A robot's neck has one servo that turns the head and, above it, one that tilts it sideways. This bracket joins the first one's output to the second one's case.

Datum: centre of the lower servo's output face, x forward, z up, in mm.

- Lower output: four M3 threads on a 16 circle, at 45 degrees to x.
- Upper servo: axis along x at z 74, case 40 in diameter. Its rear face is at x -19, with four M3 threads on a 30 circle at 45 degrees. A 3 mm lead leaves the middle of that face.
- All of it turns 90 degrees each way inside a soft sleeve, so it must stay within 38 of the vertical axis.
- Servo torque: 3 N m, 6 at peak. Head and neck together weigh about 3 kg.
- Volume: 1,000 a year.

Two flat faces at right angles ask for one bend. An L of 3.04 mm sheet, laser-cut, bent and then drilled, does it without milling. 5052-H32 takes the 3.2 mm inside radius and stays strong enough. If the peak of 6 N m acts across the bend, the worst direction, the section through two screw holes, 29.2 mm wide, sees about 133 MPa. The alloy yields near 190.

The foot lies on the lower output and is 36 mm square. The upright stands behind the upper servo, with its inner face at x -19, and is 92 mm high. Its rear corners swing at 28.5 mm radius, well inside the sleeve. The top corners are rounded to 12 mm.

A 9 mm hole on the upper servo's axis lets the lead out. Since it leaves on that axis, tilting the head only twists it. Drilling after the bend keeps both hole patterns true to each other.

The model, in build123d:

```python
"""Neck yaw bracket. The brief's datum lies at z 426 here; x and y are the same."""

import math
from dataclasses import dataclass, replace
from build123d import *

X, Y, Z = Vector(1, 0, 0), Vector(0, 1, 0), Vector(0, 0, 1)
FAR = 900  # beyond every piece
NECK_ROLL_Z = 500
T3 = 3.04
PITCH = {2: 0.4, 2.5: 0.45, 3: 0.5, 4: 0.7, 5: 0.8, 6: 1, 8: 1.25, 10: 1.5}
CLEAR = {2: 2.4, 2.5: 2.9, 3: 3.4, 4: 4.5, 5: 5.5, 6: 6.6, 8: 9, 10: 11}  # ISO 273
COUNTERBORE = {2: 4.3, 2.5: 4.9, 3: 6.1, 4: 7.6, 5: 9.2, 6: 10.8, 8: 14, 10: 17.5}
LENGTHS = (4, 5, 6, 8, 10, 12, 14, 16, 18, 20, 22, 25, 30, 35, 40, 45, 50, 55, 60, 65, 70)


def outline(*corners):
    """A face through corners (u, v), or (u, v, radius) where the corner is rounded."""
    points, runs = [Vector(*c[:2]) for c in corners], []
    for k, (corner, p) in enumerate(zip(corners, points)):
        if len(corner) == 2:
            runs.append((p, None, p))
            continue
        a, b = (points[k - 1] - p).normalized(), (points[(k + 1) % len(points)] - p).normalized()
        half, r = math.acos(a.dot(b)) / 2, corner[2]
        leg = r / math.tan(half)
        runs.append((p + a * leg, p + (a + b).normalized() * (r / math.sin(half) - r), p + b * leg))
    return closed(runs)


def closed(runs):
    """A face from arcs (start, middle, end), joined by lines."""
    edges = []
    for (first, middle, last), (following, _, _) in zip(runs, runs[1:] + runs[:1]):
        if middle is not None:
            edges.append(Edge.make_three_point_arc(first, middle, last))
        if (following - last).length > 1e-6:
            edges.append(Edge.make_line(last, following))
    return Face(Wire(edges))


def oblong(u, v, wide, high, r=None):
    """A rectangle about (u, v) with corners of radius r; without r its ends are round."""
    radius = (min(wide, high) / 2,) if r is None else (r,) if r else ()
    return outline(*((u + a * wide / 2, v + b * high / 2, *radius) for a, b in ((1, -1), (1, 1), (-1, 1), (-1, -1))))


def on(axis, at, face):
    """The face laid across an axis: (u, v) is (y, z) across x, (x, z) across y and (x, y) across z."""
    return {"x": Plane.YZ.offset(at), "y": Plane.XZ.offset(-at), "z": Plane.XY.offset(at)}[axis] * face


def rod(at, way, d, length, draft=0):
    """A cylinder from a point; with draft, a cone that widens on its way."""
    plane = Plane(Vector(at), z_dir=way)
    if draft:
        return Solid.make_cone(d / 2, d / 2 + length * math.tan(math.radians(draft)), length, plane)
    return Solid.make_cylinder(d / 2, length, plane)


def bolt_circle(d, count, z, start=0):
    return tuple(Vector(d / 2, 0, z).rotate(Axis.Z, start + 360 * k / count) for k in range(count))


def seat(at, z, x):
    return Plane(at, x_dir=x, z_dir=z).location


def point(place, p):
    return (place * Pos(Vector(p))).position


def direction(place, v):
    return point(place, v) - place.position


def pad(face, axis, a, b, mode=Mode.ADD):
    """Extrudes a sketch from a to b along an axis."""
    extrude(on(axis, min(a, b), face), abs(b - a), dir={"x": X, "y": Y, "z": Z}[axis], mode=mode)


def cut(*solids):
    add(list(solids), mode=Mode.SUBTRACT)


@dataclass(frozen=True)
class Screws:
    """Cap screws that bear at the points `at`, `sink` under the surface, and pass through `grip` along `way`."""

    d: float
    length: float
    grip: float
    way: Vector
    at: tuple
    sink: float = 0

    def moved(self, place):
        return replace(self, way=direction(place, self.way), at=tuple(point(place, p) for p in self.at))

    def threads(self):
        """The tapped holes that take them in a bought unit."""
        return [female(self.d, p + self.way * self.grip, p + self.way * (self.length + 1)) for p in self.at]


def screws(d, grip, way, at, sink=0, most=None):
    """The stock length that engages by 1.5 d or more, or by no more than `most`."""
    length = min(n for n in LENGTHS if n >= grip + 1.5 * d - 0.01)
    if most:
        length = min(length, max(n for n in LENGTHS if n <= grip + most + 0.01))
    return Screws(d, length, grip, way, tuple(map(Vector, at)), sink)


def female(d, a, b):
    return {"male": False, "d": d, "pitch": PITCH[d], "from": list(a), "to": list(b)}


def clearance(*patterns):
    """Clearance holes and counterbores."""
    for s in patterns:
        cut(*(rod(p, s.way, CLEAR[s.d], s.grip) for p in s.at))
        if s.sink:
            cut(*(rod(p, -s.way, COUNTERBORE[s.d], s.sink) for p in s.at))


def bent(corner, legs, t, r):
    """The section of a right-angled bend: its outer corner (u, v), and the u and the v at which its legs end."""
    (u, v), (end_u, end_v) = corner, legs
    iu, iv = u + math.copysign(t, end_u - u), v + math.copysign(t, end_v - v)
    return outline((u, v, r + t), (end_u, v), (end_u, iv), (iu, iv, r), (iu, end_v), (u, end_v))


FRAME_TOP = 385
SERVO_LONG = 41
NECK_BEND = 3.2
NECK_YAW_SEAT = seat((0, 0, FRAME_TOP + SERVO_LONG), -Z, X)
NECK_ROLL_SEAT = seat((22, 0, 0), -X, Z)


def servo_case_screws(plate):
    return screws(3, plate, -Z, bolt_circle(30, 4, SERVO_LONG + plate, 45))


def servo_horn_screws():
    return screws(3, T3, Z, bolt_circle(16, 4, -T3, 45))


foot, back = FRAME_TOP + SERVO_LONG, NECK_ROLL_SEAT.position.X - SERVO_LONG - T3
with BuildPart() as bracket:
    pad(bent((back, foot), (14, NECK_ROLL_Z + 18), T3, NECK_BEND), "y", -18, 18)
    pad(oblong(0, NECK_ROLL_Z - 82, 36, 200, 12), "x", -FAR, FAR, Mode.INTERSECT)
    cut(rod((back, 0, NECK_ROLL_Z), X, 9, T3))  # lead from the upper servo on to the one that nods the head
    clearance(servo_horn_screws().moved(NECK_YAW_SEAT), servo_case_screws(T3).moved(Pos(0, 0, NECK_ROLL_Z) * NECK_ROLL_SEAT))

result = bracket.part
```
